A small quadcopter holds its height by a pressure sensor on its circuit board, and gusts from the propellers reach it inside the body. This part shields the sensor from those gusts but must let slow pressure changes through to the port in its top. The sensor is 2.5 x 2 mm and 0.95 high, with about 3 mm of free height above its top. The part is stuck on by hand and has to stay put through falls; one goes in each of 100,000 craft a year.

Open-cell foam does this: air seeps through, but a gust loses its force in the cells. I use polyurethane, 2 mm thick, which leaves about 1 mm free above it, so nothing presses on the sensor.

At 4.5 x 4 mm it overhangs the sensor by 1 mm all round, so a draught from the side also has foam to cross, and a piece put on slightly askew still covers the port. The adhesive is a single stripe, clear of the port. The corners are rounded by 0.5 mm. A flat pad like this is die-cut from sheet.

CAD program (build123d, mm):

```python
"""Barometer foam."""

from build123d import *

BARO_FOAM = (4.5, 4, 2)
PAD_CORNER = 0.5


def pad(length, width, thick):
    with BuildPart() as foam:
        with BuildSketch():
            RectangleRounded(length, width, PAD_CORNER)
        extrude(amount=thick)
    return foam.part


result = pad(*BARO_FOAM)
```
